The tail of a flooded survey submarine needs lift high up, to keep it upright. There is a free space over an electronics housing, just behind a bulkhead. Design the buoyancy block that fills it; two are needed a year.
- The housing is 508 mm in diameter, runs fore and aft, and is centred 275 mm above the hull's axis.
- Behind the space is the flat front of another foam block, 570 mm in radius and 190 mm aft of the bulkhead. The part is carried by that block.
- Bolt heads on the bulkhead reach in to a radius of 579 mm and must stay free.
- Collars and a pump's lead lie below, up to 92 mm above the axis.
- It goes on from astern, over the housing.
- At least 30 litres, at 300 m depth.

Lift helps most above the axis, so the block is an arch that straddles the housing. I rout it from closed-cell buoyancy foam rated for the depth, half from each side; a hollow float would need a pressure-proof wall.

The outer radius is 570 mm, flush with the block behind and 9 mm inside the bolt heads. The cut-out for the housing has a radius of 256 mm, which leaves 2 mm to slide over it. The flat underside lies 100 mm above the axis, clear of collars and lead.

At 180 mm thick, it ends 10 mm short of the bulkhead. That gives about 38 litres. The crown over the housing is only 39 mm high, so the block is handled with care until its whole rear face is bonded to its neighbour, which then carries it.

The part in FreeCAD (millimetres):

```python
"""Arch foam. Bonded to the foam block behind it, over the electronics housing; it leaves collars, pump lead and the bulkhead's bolt heads free.

z runs forward along the hull's axis from the bonded rear face; y is up.
"""

import math

import FreeCAD as App
import Part
from FreeCAD import Vector

VESSEL_D = 508
VESSEL_Z = 275
ROOT_FOAM_R = 570
ARCH_T, ARCH_FLOOR = 180, 100

vessel_r = VESSEL_D / 2 + 2
outer_x = math.sqrt(ROOT_FOAM_R**2 - ARCH_FLOOR**2)
inner_x = math.sqrt(vessel_r**2 - (VESSEL_Z - ARCH_FLOOR)**2)

outer_right = Vector(outer_x, ARCH_FLOOR, 0)
outer_left = Vector(-outer_x, ARCH_FLOOR, 0)
inner_left = Vector(-inner_x, ARCH_FLOOR, 0)
inner_right = Vector(inner_x, ARCH_FLOOR, 0)

profile = Part.Wire([
    Part.Arc(outer_right, Vector(0, ROOT_FOAM_R, 0), outer_left).toShape(),
    Part.LineSegment(outer_left, inner_left).toShape(),
    Part.Arc(inner_left, Vector(0, VESSEL_Z + vessel_r, 0), inner_right).toShape(),
    Part.LineSegment(inner_right, outer_right).toShape(),
])
block = Part.Face(profile).extrude(Vector(0, 0, ARCH_T))

result = block
Part.show(result)
```
